Design the piece that holds a small air pump down in its plastic housing.
- The pump weighs 305 g. Its motor, 38 mm across, lies in a rubber sleeve with a 3 mm wall, 42 mm long. The wall should be squeezed by about a fifth.
- Datum: the motor's axis, at the sleeve's middle. Below, two housing ribs carry the sleeve, 15 mm to either side along the axis.
- Two screw bosses stand 30 mm to either side of the axis, their tops 5 mm below it, for 2.9 mm tapping screws with 5.5 mm heads.
- Parcel shocks of 30 g, so about 90 N upward.
- Indoors, no moisture. 20,000 a year.

An arch with two feet does the job in one piece of 1.5 mm galvanised strip, blanked and pierced in one die and then formed.

The arch's inner radius is 21.4 mm: 19 for the motor plus 2.4 for the rubber, which squeezes the 3 mm wall by 0.6. The feet land 5 mm below the axis, flat on the bosses, so the screws bottom out metal on plastic and the squeeze doesn't depend on how hard they are driven.

The strap is 16 mm wide and sits between the two ribs, so it presses the sleeve down into both. A 90 N shock puts 45 N on each foot. At 7.9 mm from the screw, whose hole leaves 12.8 mm of width, that bends the sheet with 45 x 7.9 / 4.8 = 74 MPa, below yield. The squeezed rubber's own push comes on top, which is for a drop test.

The inner bend radius equals the sheet's thickness. The bend ends nearly 3 mm short of the screw's head. Holes are 3.2 mm, and the feet's corners are rounded by 2 mm.

CAD program (CadQuery, mm):

```python
"""Pump strap. An arch over the sleeve with a foot on each side; its origin lies on the motor's axis."""

import cadquery as cq

CLEARANCE_D = 3.2
MOTOR_D = 38
SLEEVE_WALL = 3
SLEEVE_SQUEEZE = 0.6
STRAP_SHEET, STRAP_WIDTH, STRAP_DROP, STRAP_HOLE_Y, STRAP_END, STRAP_BEND, STRAP_CORNER = 1.5, 16, 5, 30, 36, 1.5, 2
STRAP_RADIUS = MOTOR_D / 2 + SLEEVE_WALL - SLEEVE_SQUEEZE

outer, foot_top = STRAP_RADIUS + STRAP_SHEET, STRAP_SHEET - STRAP_DROP
strap = (
    cq.Workplane("YZ")
    .moveTo(-STRAP_END, -STRAP_DROP)
    .lineTo(-STRAP_RADIUS, -STRAP_DROP)
    .lineTo(-STRAP_RADIUS, 0)
    .threePointArc((0, STRAP_RADIUS), (STRAP_RADIUS, 0))
    .lineTo(STRAP_RADIUS, -STRAP_DROP)
    .lineTo(STRAP_END, -STRAP_DROP)
    .lineTo(STRAP_END, foot_top)
    .lineTo(outer, foot_top)
    .lineTo(outer, 0)
    .threePointArc((0, outer), (-outer, 0))
    .lineTo(-outer, foot_top)
    .lineTo(-STRAP_END, foot_top)
    .close()
    .extrude(STRAP_WIDTH / 2, both=True)
)

# the bends, outside and inside
strap = (
    strap.edges("|X")
    .edges(cq.selectors.BoxSelector((-1, -outer, -STRAP_DROP - 0.1), (1, outer, -STRAP_DROP + 0.1)))
    .fillet(STRAP_BEND + STRAP_SHEET)
)
strap = (
    strap.edges("|X")
    .edges(cq.selectors.BoxSelector((-1, -outer - 0.1, foot_top - 0.1), (1, outer + 0.1, foot_top + 0.1)))
    .fillet(STRAP_BEND)
)

strap = strap.faces("<Y or >Y").edges("|Z").fillet(STRAP_CORNER)
result = (
    strap.copyWorkplane(cq.Workplane("XY"))
    .pushPoints([(0, side * STRAP_HOLE_Y) for side in (-1, 1)])
    .hole(CLEARANCE_D)
)
```
